A drone's battery slides in from the front, onto a plug at the back, and must come out with one finger and no tools. This piece guides and holds it. Volume: 100 a year.

From the centre of the pack's front face, z aft, y up, in mm:
- Pack: 39 square, corners 10.2, 142.2 long, 0.4 kg, 3 g in any direction. Its top has a groove 3.4 wide and 1.8 deep, from z 10 to the back. It must go in only one way up.
- Power board with the socket: face at z 156, four M2 screws on a 27 square, driven from the front through the empty tray. The socket is 15.6 wide and 8 high, centred at y -9.5, and reaches forward to z 145.2.
- It is bonded into openings 41.56 square, corners 11.5: a block round its front end, and frames at z 75.5 and 138. Below its opening the block has a slot for a latch, 16 wide and down to y -25.5.
- An electronics drawer slides above: plate 44 wide, 1 thick, underside at y 22.1.
- The pack's plug must meet its socket level.

A 39 mm pack in a 41.56 mm opening leaves little over 1 mm a side, so the tray is a 1 mm wall with 0.2 mm of play. It only needs to be whole where it guides or is bonded, so I open it between five hoops to save weight. Sintered PA12 gives the hoops, drawer guides and latch in one piece without tooling.

The latch is a tongue of the floor, 9 mm wide and 2.5 mm thick, with slits on both sides. Its hook must dip 1.1 mm about 22 mm from the root: a strain of 3 × 2.5 × 1.1 / (2 × 22²) = 0.85%, which nylon stands many times. Beside it the floor is cut away for a fingertip.

A short key in the second hoop fits the pack's groove and refuses it upside down. Two low runners lift the pack by the play under it, so the plug arrives level. Four hollow posts at the back carry the power board.

The part in FreeCAD (millimetres):

```python
"""Battery tray."""

import FreeCAD as App
import Part
from FreeCAD import Vector

PLAY = 0.2  # between sintered pieces that slide
CELL_PITCH = 18.6
BATTERY_W, BATTERY_L, BATTERY_END, BATTERY_PLAY = 39, 141, 1.2, 0.6  # play: between the latch's hook and the stop
BATTERY_KEY = (2.8, 1.5, 10)
TRAY_WALL, TRAY_V, TRAY_SIDE = 1, (-12, 148), 20
TRAY_HOOPS = [(-12, 0), (14, 22), (52, 60), (73, 79), (135, TRAY_V[1])]
TRAY_W = BATTERY_W + 2 * (PLAY + TRAY_WALL)
TRAY_LATCH, TRAY_FINGER, TRAY_RUNNERS = (9, 2.5, 20, 1.3), 16, (7.3, 9.3)  # tongue: (width, thickness, where it is rooted, height of its hook)
SHELF_W = 41.6
SHELF_WIDTH = 44
SHELF_T = 1
POWER_V = 156
POWER_HOLES = 27
M2_CLEAR = 2.4

X, Y, Z = Vector(1, 0, 0), Vector(0, 1, 0), Vector(0, 0, 1)


def slab(x, y, z):
    """All that lies between the given limits."""
    return Part.makeBox(x[1] - x[0], y[1] - y[0], z[1] - z[0], Vector(x[0], y[0], z[0]))


def rounded(box, radius, axis):
    """The box with its edges along the axis rounded."""
    return box.makeFillet(radius, [e for e in box.Edges if abs(e.Curve.Direction.dot(axis)) > 0.5])


def column(width, length, radius, z):
    """An upright rounded block, centred on the tray's axis."""
    return rounded(slab((-width / 2, width / 2), (-length / 2, length / 2), z), radius, Z)


def prism(points, along):
    return Part.Face(Part.makePolygon(points + points[:1])).extrude(along)


def across(profile, half):
    """A profile of (y, z) points, extruded to both sides of the middle."""
    return prism([Vector(-half, y, z) for y, z in profile], X * (2 * half))


def square(pitch):
    return [(x, y) for x in (-pitch / 2, pitch / 2) for y in (-pitch / 2, pitch / 2)]


inside, (tongue, thick, root, hook), (key, depth, _) = BATTERY_W + 2 * PLAY, TRAY_LATCH, BATTERY_KEY
floor, end = -BATTERY_W / 2 - PLAY, TRAY_V[1] - TRAY_WALL

tray = column(TRAY_W, TRAY_W, (TRAY_W - CELL_PITCH) / 2, TRAY_V)

# open between the hoops
for (_, v0), (v1, _) in zip(TRAY_HOOPS, TRAY_HOOPS[1:]):
    low = TRAY_SIDE - BATTERY_W / 2 - 11 * (v0 > root)
    tray = tray.cut(rounded(slab((-TRAY_W, TRAY_W), (low, low + BATTERY_W), (v0, v1)), 3, X))

shelf, edge = SHELF_W - BATTERY_W / 2, SHELF_WIDTH / 2 + PLAY
for v0, v1 in TRAY_HOOPS[1:3]:  # guides of the electronics tray
    profile = [(edge - 3.7, shelf - 10), (edge - 2, shelf - 10), (edge + 1.2, shelf - 2), (edge + 1.2, shelf + 2.4), (edge - 2, shelf + 2.4), (edge - 2, shelf + SHELF_T + 2 * PLAY),
               (edge, shelf + SHELF_T + 2 * PLAY), (edge, shelf), (edge - 3.7, shelf)]
    guide = prism([Vector(x, y, v0) for x, y in profile], Z * (v1 - v0))
    tray = tray.fuse(guide).fuse(guide.mirror(Vector(0, 0, 0), X))
tray = tray.removeSplitter()

tray = tray.cut(column(inside, inside, (inside - CELL_PITCH) / 2, (TRAY_V[0], BATTERY_L + BATTERY_END)))
# the battery stops on the rim of this pocket
tray = tray.cut(column(inside - 1.6, inside - 1.6, (inside - 1.6 - CELL_PITCH) / 2, (TRAY_V[0], end)))
tray = tray.fuse(slab(x=(-key / 2, key / 2), y=(BATTERY_W / 2 - depth, -floor + 0.5), z=TRAY_HOOPS[1]))

# runners hold the pack's plug level with its socket
tray = tray.fuse(across([(floor - 0.3, 0), (floor + PLAY, 8), (floor + PLAY, BATTERY_L + BATTERY_END), (floor - 0.3, BATTERY_L + BATTERY_END)], TRAY_RUNNERS[1]))
tray = tray.removeSplitter()
tray = tray.cut(slab(x=(-TRAY_RUNNERS[0], TRAY_RUNNERS[0]), y=(floor, floor + 1), z=(0, BATTERY_L + BATTERY_END)))

for x, y in square(POWER_HOLES):
    tray = tray.fuse(Part.makeCylinder(M2_CLEAR / 2 + 1.3, POWER_V - end, Vector(x, y, end)))
    tray = tray.cut(Part.makeCylinder(M2_CLEAR / 2, POWER_V - end, Vector(x, y, end)))
tray = tray.cut(column(19, 31, 3, (TRAY_V[1] - 2 * TRAY_WALL, TRAY_V[1])))

# the latch's tongue, and its root across the floor
tray = tray.fuse(slab(x=(-tongue / 2, tongue / 2), y=(floor - thick, floor), z=(TRAY_V[0], root)))
tray = tray.fuse(slab(x=(-CELL_PITCH / 2, CELL_PITCH / 2), y=(floor - thick, floor), z=(root, root + 6)))
tray = tray.removeSplitter()

# the floor: two windows, the slits that free the latch, and room for a fingertip beside it
through = (floor - thick - 0.5, floor + 0.5)
for v in (50, 106):
    tray = tray.cut(rounded(slab((-7, 7), through, (v - 21, v + 21)), 4, Y))
for way in (-1, 1):
    for width, v in ((1, root), ((TRAY_FINGER - tongue) / 2, -2)):
        middle = way * (tongue + width) / 2
        tray = tray.cut(slab((middle - width / 2, middle + width / 2), through, (TRAY_V[0] - 1, v)))

tray = tray.fuse(across([(floor - 0.3, -7), (floor + hook, -2), (floor + hook, -BATTERY_PLAY), (floor - 0.3, -BATTERY_PLAY)], tongue / 2 - 0.5))

result = tray.removeSplitter()
Part.show(result)
```
